Thousands of times a week a thumb presses this cap on top of a hand dispenser, with about 20 N and at worst 40 N, often off centre. It sits on a round stem, 12 mm across, and must pull off by hand, because a screw lies down the stem's bore. Measured down from the stem's end, two snap fingers carry beads 0.35 mm proud at 1.6 mm; a slit 2 mm wide and 2.2 mm deep on one side can stop rotation; the bore is 8.5 mm wide at 6.3 mm and narrows to 8.2 mm at 19.5 mm. The handle's top lies 17.6 mm below the stem's end, and the stem moves 8.5 mm toward it. The cap is wiped with isopropanol; 20,000 are needed a year.

A thumb needs more area than a 12 mm stem gives, so the cap is about 27 mm long and 18 mm wide. Its top is a saddle, 7.8 mm high at the back and under 5 mm at the front, with edges rounded to 2.2 mm. Moulded nylon is tough and takes the repeated snapping.

The socket covers only the last 3.8 mm of the stem. The underside therefore stays 5.3 mm above the handle at the end of the press, clear of skin. So short a socket would let the cap rock under an off-centre thumb. A hollow spigot reaches 7 mm below the underside into the stem's bore, with under 0.1 mm of play on each side, and takes that tilt.

A groove in the socket receives the two beads, and a 1.8 mm key in the slit stops rotation. A round pocket under the front keeps the wall even there.

The part in CadQuery (millimetres):

```python
"""Button cap. Origin on the axis, in its underside."""

import math
import cadquery as cq

FINE_DRAFT = 0.6
BUTTON_TRAVEL = 8.5
CAP_PLAN = [(0, 10.7), (6.3, 8.8), (8.5, 3), (7.8, -8), (5, -14.8), (0, -16.7)]  # y, z of one side
SADDLE = [(7.6, 13), (7.8, 6), (5.6, -4), (4.9, -12), (4.6, -19)]  # height, z
GEAR_X = 168
GEAR_T = 3.5
RING_X = GEAR_X + GEAR_T + BUTTON_TRAVEL
RING_T = 0.6  # thickness of the ring on which the stem stands
STEM_D = 12
STEM_X = RING_X + RING_T
STEM_L = 21.5
CAP_X = 198.3
BEAD_X = STEM_L - 1.6
BEAD = 0.35
STEM_BORE_R = 4.1
SPIGOT_L = 7


def post(x, z, d, draft=FINE_DRAFT):
    """A round post or hole of diameter d at x[0], which widens by the draft on its way to x[1]."""
    length = x[1] - x[0]
    return cq.Solid.makeCone(
        d / 2,
        d / 2 + abs(length) * math.tan(math.radians(draft)),
        abs(length),
        cq.Vector(x[0], 0, z),
        cq.Vector(math.copysign(1, length), 0, 0),
    )


def taper(length):
    return length * math.tan(math.radians(FINE_DRAFT))


def bead(play):
    """The outline of a snap finger's end, from its top down."""
    r, crest = STEM_D / 2 + play, STEM_D / 2 + BEAD - play / 2
    return [(STEM_L, r - 0.1), (BEAD_X + 0.7, crest), (BEAD_X, crest), (BEAD_X - 0.4, r), (STEM_L - 4, r)]


def outline(x, shrink):
    """The cap's outline at height x."""
    side = [(y * shrink, z * shrink) for y, z in CAP_PLAN]
    other_side = [(-y, z) for y, z in reversed(side)]
    return (
        cq.Workplane("YZ", origin=(x, 0, 0))
        .spline(side, tangents=[(1, 0), (-1, 0)], scale=False)
        .spline(other_side, tangents=[(-1, 0), (1, 0)], scale=False)
        .wire()
        .val()
    )


depth = STEM_X + STEM_L - CAP_X

saddle = (
    cq.Workplane("XZ", origin=(0, 12, 0))
    .spline(SADDLE)
    .lineTo(12, SADDLE[-1][1])
    .lineTo(12, SADDLE[0][1])
    .lineTo(*SADDLE[0])
    .wire()
    .extrude(24)
)
cap = cq.Workplane(obj=cq.Solid.makeLoft([outline(0, 1), outline(9, 0.88)], True)).cut(saddle)
cap = cap.faces(">X").edges().fillet(2.2)
cap = cap.faces("<X").edges().fillet(0.7)

# Socket with a groove, a key and a hollow spigot, and a pocket that keeps the walls even
socket = (
    cq.Workplane("XY", origin=(STEM_X - CAP_X, 0, 0))
    .polyline(bead(0.08) + [(STEM_L - 4, 0), (STEM_L, 0)])
    .close()
    .revolve(360, (0, 0, 0), (1, 0, 0))
)
key = cq.Workplane("XY", origin=(depth, STEM_D / 2 - 1, 0)).box(4, 3, 1.8)
spigot_d = 2 * (STEM_BORE_R + taper(STEM_L - depth - SPIGOT_L) - 0.08)
cap = (
    cap.cut(socket)
    .union(key)
    .cut(post((3, -1), -11, 6.5, 3))
    .union(post((-SPIGOT_L, depth + 0.2), 0, spigot_d))
    .cut(post((depth + 0.4, -SPIGOT_L - 1), 0, 5.6))
)

result = cap
```
